Three inductive sensors along an axis report its home and both limits. A target on the moving saddle has to trip them without touching.

Datum: midpoint between two M3 threads in the saddle's upright end face, 14 mm apart along the travel.
- The sensors look up. Their faces are 33 mm below the datum, 8 mm square, centred 5.5 mm out from the saddle's face. They switch at 2.5 mm on steel.
- The limit sensors are placed for a target 24 mm long, centred on the datum.
- The saddle's face ends 11 mm below the datum.
- A cable chain runs 24 mm out from the face.
- Speed up to 1000 mm/s; no load but its own weight.
- Indoors, some dust; 60 a year.

Inductive sensors lose range on aluminium, so the target is steel: 1.52 mm DC01, laser cut, bent once and zinc plated.

It is an L. The upright leg is 37 mm high and hangs from the saddle's face. The foot turns outward by 9 mm over the sensors. Its underside is 31.5 mm below the screws, which leaves 1.5 mm to the sensors. That is well inside their 2.5 mm and still leaves room for a slightly bent foot. The foot covers the sensor's centre line with 3.5 mm to spare outward, and stays 15 mm from the chain.

The length of 24 mm is what the sensors' places assume. It also leaves 5 mm from each screw's centre to the end. The holes are 3.4 mm for M3, 5.5 mm below the top edge.

CAD program (CadQuery, mm):

```python
"""X flag. The origin lies on the saddle's face at the height of the foot's underside, 31.5 below the brief's datum; X runs along the travel, Y outward from the face, Z up."""

import cadquery as cq

THIN = 1.52
BEND = {THIN: 1.6}  # inside radius on the brake
CLEAR = {3: 3.4}
BOTH = (-1, 1)

FLAG, FLAG_FIX, FLAG_EDGE = (24, 9), 14, 5.5
X_FLAG_H = 37
high = X_FLAG_H
outer = BEND[THIN] + THIN

piece = (
    cq.Workplane("YZ")
    .moveTo(0, high)
    .lineTo(0, outer)
    .tangentArcPoint((outer, 0), relative=False)
    .lineTo(FLAG[1], 0)
    .lineTo(FLAG[1], THIN)
    .lineTo(outer, THIN)
    .tangentArcPoint((THIN, outer), relative=False)
    .lineTo(THIN, high)
    .close()
    .extrude(FLAG[0] / 2, both=True)
)
holes = (
    cq.Workplane("XZ")
    .pushPoints([(side * FLAG_FIX / 2, high - FLAG_EDGE) for side in BOTH])
    .circle(CLEAR[3] / 2)
    .extrude(-THIN)
)

result = piece.cut(holes)
```
